- Divides a servo's motor room from its gear room and carries parts of both. 100,000 a year.
- Datum: middle of the lower seam, z up.
- Shell below: 40 x 20 mm, corners 0.7; recess 37.6 x 17.6, 2.6 deep, open below round sensor and motor. Cover above, from z 2.5: 37.8 x 17.8 inside, with bosses 3.5 across at the screws. A 0.6 mm sealing ring at each seam.
- M2 screws pass at (±17.6, ±7.6).
- x −10: bearing 10 x 2.5, top at z −0.4, 240 N sideways; its shaft ends at z −3.1 and carries a wheel 17.6 across, from z 2.7. Coaxial sensor below: face at z −4.5, neck 4 x 1.2, 1.4 mm screws 6.9 off axis at 60° and 240°.
- x 10.1: motor below, face at z −2.4, nose 4.2 x 1.2, M1.6 screws at y ±5; pinion 3.8 across, up to z 1.4.
- x 1.1: bush 4 x 2.1, 160 N sideways, collar 5 x 0.3, top at z −0.1; wheel 15.3 across, z 0 to 1.1.
- x 10.55: pin 1.5, from z 3.1; its gear rests at z 5.9. Wheel 15.65 across, from z 1.25, hollow 7 mm inside.

Four axes must keep their distances, so one moulding holds them all and one mould sets them. Glass-filled nylon is strong enough: 240 N on a 10 x 2.5 mm seat is about 10 MPa, and 160 N on the bush's 4 x 1.8 mm about 22 MPa, where the moist material bears about 100 MPa.

The floor is 2 mm thick and sunk into the shell as a tub of 37.5 x 17.5 mm, which also locates the deck. The bearing seat is 9.95 mm with eight crush ribs that take up moulding tolerance. The sensor's 4.05 mm pilot is in the same boss, so the two stay in line.

The hard spot is the 1.5 mm pin, which stands almost over the motor's pinion. A 6.5 mm pedestal bridges the pinion, is cut away 0.2 mm clear of the first wheel, and rises inside the hollow one to z 5.9. The pin stands 2.8 mm deep in it.

A step 0.2 mm under the upper wheel clears its teeth. Both faces have ring grooves 0.46 mm deep, and lips on top centre the cover.

The model, in CadQuery:

```python
"""Gear deck. Its origin is the middle of the lower seam; the Z_ heights count from the servo's underside, 25.5 below that."""

import math
import cadquery as cq

CASE_L, CASE_W, CASE_R = 40, 20, 0.7
Z_DECK = 25.5
Z_COVER = 28
BORE_DRAFT = 0.5
EDGE_R, ROOT_R = 0.2, 0.3  # outside edges; inside corners of the mouldings
SCREW_X, SCREW_Y = 17.6, 7.6
SCREWS = [(sx * SCREW_X, sy * SCREW_Y) for sx in (-1, 1) for sy in (-1, 1)]
SCREW_CLEAR = 2.15
GUSSET = 2.1  # from a screw's axis to a slanted corner, unless another value is given, as for the tub
LIP, LIP_H, LIP_PLAY, LEAD_IN = 0.8, 1.1, 0.05, 0.3  # lips that locate the case parts in each other
GROOVE_LAND = 0.38
GROOVE_W = 0.7
GROOVE_DEEP = 0.46
GROOVE_R = 1.5
MESH_1 = (0.3, 20, (10, 0.45, 3.8), (50, -0.45, 15.3))
MESH_2 = (0.3, 20, (12, 0.4, 4.4), (51, -0.4, 15.65))
MESH_4 = (0.6, 25, (9, 0.2, 6.85), (28, -0.2, 17.6))


def pinion(mesh):
    """Module, teeth, shift, pressure angle and tip diameter of a mesh's small gear."""
    module, angle, (teeth, shift, tip), _ = mesh
    return module, teeth, shift, angle, tip


def wheel(mesh):
    module, angle, _, (teeth, shift, tip) = mesh
    return module, teeth, shift, angle, tip


def centres(mesh):
    return mesh[0] * (pinion(mesh)[1] + wheel(mesh)[1]) / 2


def tip_d(gear):
    return gear[4]


X_OUT = -10
X_MID = X_OUT + centres(MESH_4)  # centre pin, in its bush: wheel 1
X_END = X_MID + centres(MESH_2)  # end pin: wheel 2, the hollow one
X_MOTOR = X_MID + centres(MESH_1)
Z_UNDER = 23.1
Z_FLOOR = 25.1
Z_CHAMBER = 27.3
Z_WHEEL_2 = 26.75
Z_PINION_2 = 31.4
Z_JOURNAL = 22.4
BREAK = 0.1  # widens the mouth of the bush's hole
END_PIN_D = 1.5
Z_END_PIN = 28.6
END_PIN_PRESS = 0.015  # the end pin stands on the floor of its hole
BUSH_D = 4
PLASTIC_PRESS = 0.04
BEARING_OD = 10
BEARING_W = 2.5
Z_LOW_BEARING = Z_FLOOR - BEARING_W  # underside of the bearing
SEAT_PRESS, RIB_PRESS, SEAT_BOSS_D = 0.05, 0.15, 12.4  # a bearing's seat and its ribs
SEAT_RIBS, CRUSH_R = 8, 0.3  # crush ribs take up the mouldings' tolerance
RELIEF_D, RELIEF_H = 8.2, 0.15  # clears the inner ring; gap under the shaft's end
COVER_WALL = 1.1
CORNER_R = 0.8
REBATE_L = 37.6
REBATE_W = 17.6
MOTOR_NOSE_D = 4.2
MOTOR_SCREW_CLEAR = 1.8
MOTOR_SCREWS = [(0, -5), (0, 5)]  # from the motor's axis
POT_BUSH_D = 4
POT_LUG_R = 6.9
POT_LUG_ANGLE = 60
POT_LUG_D = 3.6
POT_PILOT = 1.12
POT_PILOT_L = 3.55
Z_POT_SEAT = 21
SPIGOT_L, SPIGOT_W = REBATE_L - 2 * LIP_PLAY, REBATE_W - 2 * LIP_PLAY  # what enters the shell
TUB_WALL, TUB_GUSSET = 0.85, 1.35
PEDESTAL_D, PILOT_PLAY, GEAR_CLEAR = 6.5, 0.05, 0.2


def level(z, base):
    """The plane at height z in a piece whose origin stands at height base."""
    return cq.Workplane("XY", origin=(0, 0, z - base))


def room_outline(length, width, gusset=GUSSET):
    """A room of the case, with its corners cut off in front of the screws."""
    cut = (length + width) / 2 - (SCREW_X + SCREW_Y - gusset * math.sqrt(2))
    return (
        cq.Sketch()
        .rect(length, width)
        .vertices()
        .chamfer(cut)
        .reset()
        .vertices()
        .fillet(CORNER_R)
        .reset()
    )


def groove():
    """The groove of a seam's ring; it runs outside the screws."""
    outer, inner = (
        cq.Workplane("XY")
        .box(CASE_L - 2 * inset, CASE_W - 2 * inset, GROOVE_DEEP, centered=(True, True, False))
        .edges("|Z")
        .fillet(GROOVE_R + GROOVE_LAND - inset)
        for inset in (GROOVE_LAND, GROOVE_LAND + GROOVE_W)
    )
    return outer.cut(inner)


def seat_ribs(plane, height):
    """The crush ribs of a bearing's seat."""
    return (
        plane.center(X_OUT, 0)
        .polarArray((BEARING_OD - RIB_PRESS) / 2 + CRUSH_R, 180 / SEAT_RIBS, 360, SEAT_RIBS)
        .circle(CRUSH_R)
        .extrude(height)
    )


def lips(length, width, along, across):
    """Locating lips inside length x width, with a lead-in; along and across give their runs on the long and short sides."""
    part = cq.Workplane("XY")
    for plane, face, runs in (("YZ", width / 2, along), ("XZ", length / 2, across)):
        corners = [(face - LIP, 0), (face, 0), (face, LIP_H - LEAD_IN), (face - LEAD_IN, LIP_H), (face - LIP, LIP_H)]
        for start, end in runs:
            for s in (-1, 1):
                part = part.union(
                    cq.Workplane(plane)
                    .workplane(offset=start)
                    .polyline([(s * u, v) for u, v in corners])
                    .close()
                    .extrude(end - start)
                )
    return part


base = Z_DECK
inner_l, inner_w = (size - 2 * (COVER_WALL + LIP_PLAY) for size in (CASE_L, CASE_W))
deck = (
    cq.Workplane("XY")
    .box(CASE_L, CASE_W, Z_COVER - base, centered=(True, True, False))
    .edges("|Z")
    .fillet(CASE_R)
)

# A tub that reaches into the shell and locates the deck, with a step for wheel 2
tub = (
    cq.Workplane("XY")
    .placeSketch(room_outline(SPIGOT_L, SPIGOT_W, TUB_GUSSET))
    .extrude(Z_UNDER - base)
    .faces("<Z")
    .edges()
    .chamfer(LEAD_IN)
)
room = (
    level(Z_FLOOR, base)
    .placeSketch(room_outline(SPIGOT_L - 2 * TUB_WALL, SPIGOT_W - 2 * TUB_WALL, TUB_GUSSET + TUB_WALL))
    .extrude(Z_COVER - Z_FLOOR)
    .faces("<Z")
    .edges()
    .fillet(ROOT_R)
)
deck = deck.union(tub).cut(room)
deck = deck.cut(
    level(Z_WHEEL_2 - GEAR_CLEAR, base)
    .center(X_END, 0)
    .circle(tip_d(wheel(MESH_2)) / 2 + GEAR_CLEAR)
    .extrude(Z_COVER - Z_WHEEL_2 + GEAR_CLEAR)
)

# Ring grooves in both faces, lips for the top cover, screw holes
deck = deck.cut(groove()).cut(groove().translate((0, 0, Z_COVER - base - GROOVE_DEEP)))
deck = deck.union(
    lips(inner_l, inner_w, [(-5.5, 13.5)], [(-5.4, -3.9), (3.9, 5.4)]).translate((0, 0, Z_COVER - base))
)
deck = deck.copyWorkplane(level(Z_COVER, base)).pushPoints(SCREWS).hole(SCREW_CLEAR)

# Seat of the lower bearing in the plane of the floor; the potentiometer is piloted in the same boss
boss = level(Z_POT_SEAT, base).center(X_OUT, 0).circle(SEAT_BOSS_D / 2).extrude(Z_UNDER - Z_POT_SEAT)
lugs = (
    level(Z_POT_SEAT, base)
    .center(X_OUT, 0)
    .slot2D(2 * POT_LUG_R + POT_LUG_D, POT_LUG_D, POT_LUG_ANGLE)
    .extrude(Z_UNDER - Z_POT_SEAT)
)
deck = deck.union(boss.union(lugs))
seat, pilot, ledge = (BEARING_OD - SEAT_PRESS) / 2, (POT_BUSH_D + PILOT_PLAY) / 2, Z_JOURNAL - RELIEF_H
deck = deck.cut(
    cq.Workplane("XZ", origin=(X_OUT, 0, -base))
    .polyline([
        (0, Z_POT_SEAT), (pilot + LEAD_IN, Z_POT_SEAT), (pilot, Z_POT_SEAT + LEAD_IN), (pilot, ledge),
        (RELIEF_D / 2, ledge), (RELIEF_D / 2, Z_LOW_BEARING), (seat, Z_LOW_BEARING),
        (seat, Z_FLOOR - LEAD_IN), (seat + EDGE_R, Z_FLOOR), (0, Z_FLOOR),
    ])
    .close()
    .revolve(360, (0, 0, 0), (0, 1, 0))
)
deck = deck.union(seat_ribs(level(Z_LOW_BEARING, base), BEARING_W - LEAD_IN))
deck = deck.cut(
    level(Z_POT_SEAT, base)
    .center(X_OUT, 0)
    .polarArray(POT_LUG_R, POT_LUG_ANGLE, 360, 2)
    .circle(POT_PILOT / 2)
    .extrude(POT_PILOT_L, taper=BORE_DRAFT)
)

# Pedestal of the end pin: it bridges the motor pinion and leaves room for wheel 1
pedestal = (
    cq.Sketch()
    .push([(X_END, 0)])
    .circle(PEDESTAL_D / 2)
    .reset()
    .push([(X_MID, 0)])
    .circle(tip_d(wheel(MESH_1)) / 2 + GEAR_CLEAR, mode="s")
    .reset()
)
deck = deck.union(level(Z_FLOOR, base).placeSketch(pedestal).extrude(Z_PINION_2 - Z_FLOOR, taper=BORE_DRAFT))
deck = (
    deck.copyWorkplane(level(Z_PINION_2, base))
    .pushPoints([(X_END, 0)])
    .cskHole(END_PIN_D - END_PIN_PRESS, END_PIN_D + 2 * EDGE_R, 90, Z_PINION_2 - Z_END_PIN)
)

# Pilot and screw holes of the motor, seat of the centre pin's bush
deck = deck.cut(
    level(Z_UNDER, base)
    .center(X_MOTOR, 0)
    .circle((MOTOR_NOSE_D + PILOT_PLAY) / 2)
    .extrude(Z_CHAMBER - Z_UNDER, taper=BORE_DRAFT)
)
deck = deck.cut(
    cq.Workplane(
        obj=cq.Solid.makeCone(
            MOTOR_NOSE_D / 2 + LEAD_IN, MOTOR_NOSE_D / 2, LEAD_IN, cq.Vector(X_MOTOR, 0, Z_UNDER - base)
        )
    )
)
deck = (
    deck.copyWorkplane(level(Z_FLOOR, base))
    .pushPoints([(X_MOTOR + x, y) for x, y in MOTOR_SCREWS])
    .hole(MOTOR_SCREW_CLEAR)
)
deck = (
    deck.copyWorkplane(level(Z_FLOOR, base))
    .pushPoints([(X_MID, 0)])
    .cskHole(BUSH_D - PLASTIC_PRESS, BUSH_D + 2 * BREAK, 90)
)

result = deck
```
